Two concentric shafts drive a robot's wrist. The inner one, 20 mm in diameter, runs in a long hollow steel shaft with a 25 mm bore, and two steady bushes keep it from whirling. Something must keep these bushes at their places.

- Datum: the inner face of a fixed bush at the bore's front end. A lip seal closes the rear end, 1,508 mm from there.
- The steady bushes are 30 mm long, 24.7 mm outside and 20.1 mm in the bore. They belong within 10 mm of the thirds of that length.
- O-rings grip the bushes, so only small drifting forces act along the shaft.
- One piece, used three times, should fill the three gaps. The stack needs 1 to 3 mm of play in all, so that it never presses on the seal.
- It goes in from the rear and must never touch the inner shaft, which turns against the outer one at up to 2,700 rpm.
- Oil is present.

Yearly need: 2,400.

The gap between shaft and bore is only 2.5 mm, and the force is small, so a thin plain tube is enough: 24 mm outside and 22 mm inside, sawn from drawn mild steel tube.

Outside, it has 0.5 mm of room all round and slides down the long bore. If it lies against one side of the bore, 11 − 0.5 − 10 = 0.5 mm still separates it from the inner shaft. Its 1 mm wall then still lands on the end faces of the bushes.

The length follows from the stack: 1,508 less two bushes of 30 mm and 2 mm of play, divided by three, is 482 mm. That puts the middles of the bushes about 498 and 1,010 mm from the front bush, within 6 mm of the thirds.

Being steel, it grows with the steel shaft round it, so the play stays the same when warm. It has no holes, steps or fastening; the bore and its neighbours hold it.

The part in FreeCAD (millimetres):

```python
"""Spacer tube. Three of them keep the steady bushes at their places"""

import FreeCAD as App
import Part
from FreeCAD import Vector

SPACER_TUBE = (22, 24, 482)


def plain_ring(bore, outside, height):
    """A washer or a sleeve."""
    return Part.makeCylinder(outside / 2, height).cut(Part.makeCylinder(bore / 2, height))


result = plain_ring(*SPACER_TUBE)
Part.show(result)
```
